In a three-jaw air gripper, this part turns the piston's lift of 5.3 mm into jaw travel; up opens the jaws. Heights are from its lower end, jaws closed.

The lower end sits in a 10 mm pilot, 2 deep, and an M4 bolt enters it by 6.8. A wall from 7.3 to 13.8 guides it in a 10 mm bore, with a 10 x 1.5 O-ring. The chamber above is 17.4 across, with wells 8.05 wide to radius 16 at 0/120/240°. A cover lies at 24.9.

Each jaw, from 16.4 to 21.9, has a T-track that leans in toward the top at 38 degrees. The track's floor passes radius 10.36 at height 19.3. It is 8.4 wide and 2.6 deep, with 0.5 corner radii, behind lips 2.7 thick and 4 apart.

Thrust: 470 N up, 420 N down, at times all on one jaw. Greased; 2,000 a year.

One jaw may take the whole thrust on a few square millimetres, so the faces must be hard. I turn the cam from 16MnCr5, mill the arms and hammer heads, case-harden it, and grind the shank and the wedge faces.

The shank is 9.94 mm across, with a ramp at its end that enters the O-ring without cutting it. The head is 5.2 mm high. It stays 0.3 mm above the wall when closed and 0.3 mm under the cover when open.

Three arms, 7.4 mm wide, reach to radius 13.2. With the jaws closed they sink into the wells, which then keep the cam from turning.

Each arm ends in a hammer head 2.5 mm thick, 0.1 mm less than the track's depth. Its web is 3 mm wide, so the lips bear on 1.7 mm at each side. The head's sides stand 0.5 mm clear of the track's, which spares its corner radii. The pointed upper ends are cut back square.

The model, in build123d:

```python
"""Cam. z = 0 at the end of the shank."""

from math import cos, radians, sin, tan
from build123d import *

jaw_count = 3
jaw_angles = [360 / jaw_count * k for k in range(jaw_count)]
m4 = 4
m4_core = 3.3
m4_mouth = 4.4
drill_point = 140
spigot_depth = 2
ring_t = 1.5
cap_t = 3.6
cap_z = spigot_depth + ring_t
seal_lead, seal_lead_angle = 1, 20  # ramp on which the shank enters the rod seal
rod_d, rod_play = 10, 0.06
guide_l = 3.6  # the shank's bearing, on the cylinder's side of the rod seal and where one jaw's force crosses the axis
rod_lip = 1  # the wall above the rod seal, which bears too
rod_gland = (12.6, 1.9)
piston_h = 9.5
pilot_depth = 2
stroke = 5.3  # gives each jaw its 4 after the hook's play is taken up
piston_z = cap_z + cap_t
wall_z = piston_z + piston_h + stroke
rod_gland_z = wall_z + guide_l
chamber_z = rod_gland_z + rod_gland[1] + rod_lip
wedge_angle = 38
cam_d = 14.5
cam_head_h = 5.2
cam_gap = 0.3  # under the head when closed
cam_thread_depth, cam_drill_depth = 8, 9.5
arm_r, arm_w, arm_corner, arm_root = 13.2, 7.4, 1, 3
arm_lead = 0.5  # chamfer under the arms, which leads them into the wells
track_r = 10.3  # the hammer head's push face at the cam's top
hook_t, web_w, hook_gap = 2.5, 3, 3  # hammer head, its web, and the groove beside the web
hook_blunt, blunt_r = 0.5, 1  # the pointed ends of hammer heads and lips are cut back square
root_r = 0.5  # under the cam's head, and in the corners of grooves and tracks
cam_z = piston_z + piston_h - pilot_depth
shank_l = chamber_z + cam_gap - cam_z
cam_h = shank_l + cam_head_h
wedge_ratio = tan(radians(wedge_angle))
hook_end = hook_blunt - hook_t * wedge_ratio  # the hammer head's upper end, along the slope from track_r


def polar(r, angle, z=0):
    return r * cos(radians(angle)), r * sin(radians(angle)), z


def blind_hole(d, depth, core_d, core_depth, mouth_d):
    """A tapped or reamed hole from z = 0 downward, with its countersunk mouth, pilot and drill point."""
    point = core_d / 2 / tan(radians(drill_point / 2))
    with BuildPart(mode=Mode.PRIVATE) as hole:
        with BuildSketch(Plane.XZ):
            Polygon((0, 0), (0, -core_depth - point), (core_d / 2, -core_depth), (core_d / 2, -depth), (d / 2, -depth),
                    (d / 2, (d - mouth_d) / 2), (mouth_d / 2, 0), align=None)
        revolve(axis=Axis.Z)
    return hole.part


def track_plane(r, z, angle=0):
    """Across a wedge: x to the side, y out of the cam's push face, z down along the slope."""
    out, side = Vector(polar(1, angle)), Vector(polar(1, angle + 90))
    down = out * sin(radians(wedge_angle)) - Vector(0, 0, cos(radians(wedge_angle)))
    return Plane(origin=polar(r, angle, z), x_dir=side, z_dir=down)


def slope_plane(r, z, angle=0):
    """In the cam's push face: x down along the slope, y to the side."""
    across = track_plane(r, z, angle)
    return Plane(origin=across.origin, x_dir=across.z_dir, z_dir=across.y_dir)


def cam_outline():
    """The head from above: a round core with three arms."""
    with BuildSketch(mode=Mode.PRIVATE) as outline:
        Circle(cam_d / 2)
        with PolarLocations(arm_r / 2, jaw_count):
            RectangleRounded(arm_r, arm_w, arm_corner)
        fillet([v for v in outline.vertices() if abs(Vector(v).length - cam_d / 2) < 1e-3], arm_root)
    return outline.sketch


shank, ramp = (rod_d - rod_play) / 2, seal_lead * tan(radians(seal_lead_angle))
outline = cam_outline()
thread = blind_hole(m4, cam_thread_depth, m4_core, cam_drill_depth, m4_mouth)
with BuildPart() as cam:
    extrude(Plane.XY.offset(shank_l) * outline, amount=cam_head_h, dir=(0, 0, 1))
    chamfer(cam.edges().group_by(Axis.Z)[0], arm_lead)
    with BuildSketch(Plane.XZ):
        Polygon((0, 0), (shank - ramp, 0), (shank, seal_lead), (shank, shank_l), (0, shank_l), align=None)
    revolve(axis=Axis.Z)
    fillet(cam.edges().filter_by_position(Axis.Z, shank_l, shank_l).sort_by(SortBy.LENGTH)[-1], root_r)
    with Locations(Rot(180, 0, 0)):
        add(thread, mode=Mode.SUBTRACT)
    for angle in jaw_angles:
        # The push face, and a groove in each side of the arm for a lip of the jaw
        with BuildSketch(track_plane(track_r, cam_h, angle)):
            with Locations((web_w / 2, -hook_t)):
                RectangleRounded(arm_w, hook_gap, root_r, align=(Align.MIN, Align.MAX))
            mirror(about=Plane.YZ)
            Rectangle(2 * arm_w, cam_head_h, align=(Align.CENTER, Align.MIN))
        extrude(amount=cam_d, both=True, mode=Mode.SUBTRACT)
        # The hammer head ends square at the top
        with BuildSketch(slope_plane(track_r, cam_h, angle)):
            with Locations((hook_end, web_w / 2)):
                RectangleRounded(arm_w, arm_w, blunt_r, align=(Align.MAX, Align.MIN))
            mirror(about=Plane.XZ)
        extrude(amount=-hook_t - root_r, mode=Mode.SUBTRACT)

result = cam.part
```
